Thumbwheel that sets the speed of a laboratory stirrer. It lies on its side in a trough in the housing. Distances run along its axis from the trough's closed end wall.

- Shaft: 6 mm, with a 5 mm neck from 5 to 10 mm and a slotted, springy knurl from 10 to 16 mm, where it ends. It turns 270 degrees.
- A boss 12 mm across stands 4.5 mm out from the end wall round the shaft. It holds an O-ring that the wheel must keep from working out.
- Trough: 14.4 mm radius, open at the housing's side, 30.6 mm from the end wall.
- The housing's top lies 9.9 mm above the axis and is open 22.4 mm wide there for the thumb.
- Goes on by hand; wet gloves, splashes.
- 1,500 a year.

The wheel has to reach over the boss, so it is a cup, open toward the end wall. At 28 mm across it clears the trough by 0.4 mm and stands about 4 mm above the housing's top, enough for a thumb. It is 29 mm long and ends just inside the housing's side.

ABS is moulded with a rim of about 2.2 mm and a 2 mm end, and the inside corners are rounded at 1 mm. Twenty-four flutes give grip with wet gloves.

The hub inside starts 5 mm from the end wall. That is 0.5 mm from the boss, too little for the O-ring to leave. Its seat is reamed to 5.97 mm, so the slotted knurl springs in and holds while the wheel still goes on by hand. The seat stops at the shaft's end, which sets the depth. A groove in the outer end serves as pointer.

CAD program (build123d, mm):

```python
"""Dial. It is pushed on until the shaft bottoms.

z = 0 is its open end, 1 mm from the trough's end wall. DIAL_X, POT_NECK_X and POT_KNURL_XS run along the same axis
from the stirrer's middle, where that wall lies at 36.
"""

from math import cos, radians, sin, tan
from build123d import *

DRAFT = 0.6
ROOT_R = 1
LEAD_IN = 0.4
POT_SHAFT_D = 6
POT_NECK_D = 5
POT_NECK_X = 41
POT_KNURL_XS = (46, 52)
DIAL_SEAT_D = 5.97  # reamed; the knurl's two halves spring in it, so the dial goes on by hand
DIAL_X = 37
DIAL_D = 28
DIAL_H = 29
DIAL_FLUTES = 24
ADD = Mode.ADD
CUT = Mode.SUBTRACT
ORIGIN = [(0, 0)]


def lean(height, angle=DRAFT):
    return abs(height) * tan(radians(angle))


def both(half):
    return (-half, half)


def around(middle, size):
    return (middle - size / 2, middle + size / 2)


def grown(span, by):
    return (span[0] - by, span[1] + by)


def rectangle(xs, ys, z=0, radius=0, on=Plane.XY):
    with BuildSketch(on.offset(z)) as plan:
        with Locations((sum(xs) / 2, sum(ys) / 2)):
            if radius:
                RectangleRounded(xs[1] - xs[0], ys[1] - ys[0], radius)
            else:
                Rectangle(xs[1] - xs[0], ys[1] - ys[0])
    return plan.sketch


def block(xs, ys, zs, radius=0, draft=0, mode=ADD, on=Plane.XY):
    """A rectangle at zs[0], carried to zs[1]; draft narrows it on the way."""
    if not draft:
        return extrude(rectangle(xs, ys, zs[0], radius, on), zs[1] - zs[0], dir=on.z_dir, mode=mode)
    less = lean(zs[1] - zs[0], draft)
    return loft([rectangle(xs, ys, zs[0], radius, on), rectangle(grown(xs, -less), grown(ys, -less), zs[1], radius and radius - less, on)], ruled=True, mode=mode)


def rounds(places, d, zs, draft=0, mode=ADD, on=Plane.XY):
    """Pins, bosses or holes of diameter d at zs[0], carried to zs[1]; draft narrows them on the way."""
    height = abs(zs[1] - zs[0])
    radii = (d / 2, d / 2 - lean(height, draft))[::1 if zs[1] > zs[0] else -1]
    planes = [Plane(on.from_local_coords((x, y, min(zs))), on.x_dir, on.z_dir) for x, y in places]
    add([Solid.make_cone(*radii, height, p) if draft else Solid.make_cylinder(d / 2, height, p) for p in planes], mode=mode)


def holes(places, d, zs, draft=0, on=Plane.XY):
    rounds(places, d, zs, draft, CUT, on)


def drilled(at, along, *steps, point=True):
    """A hole of stepped (diameter, depth) from a point, ending in the drill's cone."""
    rim, top = [(0, 0)], 0
    for d, depth in steps:
        rim, top = [*rim, (d / 2, top), (d / 2, depth)], depth
    rim.append((0, top + point * steps[-1][0] / 2 / tan(radians(59))))
    cutter = Solid.revolve(Face(Wire.make_polygon([(r, 0, z) for r, z in rim])), 360, Axis.Z)
    add(Plane(at, z_dir=along) * cutter, mode=CUT)


def flutes(count, radius, d, zs, draft=DRAFT):
    """Grip grooves round a drafted rim; they widen toward zs[1]."""
    holes([(radius * cos(radians(360 * k / count)), radius * sin(radians(360 * k / count))) for k in range(count)], d, zs, -draft)


DIAL_HUB_Z, DIAL_SEAT_L = POT_NECK_X - DIAL_X, POT_KNURL_XS[1] - POT_NECK_X - LEAD_IN / 2


def dial_blank():
    """The dial as moulded: a cup whose open end, at z = 0, stands over the gland."""
    floor = DIAL_H - 2
    with BuildPart() as dial:
        rounds(ORIGIN, DIAL_D, (0, DIAL_H), DRAFT)
        chamfer(dial.edges().sort_by(Axis.Z)[-1], 1)
        flutes(DIAL_FLUTES, DIAL_D / 2 + 0.8, 2.6, (2, DIAL_H))
        holes(ORIGIN, DIAL_D - 4.5, (0, floor), DRAFT)
        rounds(ORIGIN, POT_SHAFT_D + 3.5, (DIAL_HUB_Z, floor), -DRAFT)
        fillet(dial.edges().filter_by_position(Axis.Z, *around(floor, 0.1)), ROOT_R)
        holes(ORIGIN, POT_NECK_D, (DIAL_HUB_Z, floor), DRAFT)
        holes(ORIGIN, POT_SHAFT_D + 2 * LEAD_IN, (DIAL_HUB_Z, DIAL_HUB_Z + 1), 45)
        block(both(0.6), (3, DIAL_D / 2 - 3), (DIAL_H - 0.4, DIAL_H), mode=CUT)  # pointer
    return dial.part


UP = (0, 0, 1)

with BuildPart() as dial:
    add(dial_blank())
    drilled((0, 0, DIAL_HUB_Z), UP, (DIAL_SEAT_D, DIAL_SEAT_L))

result = dial.part
```
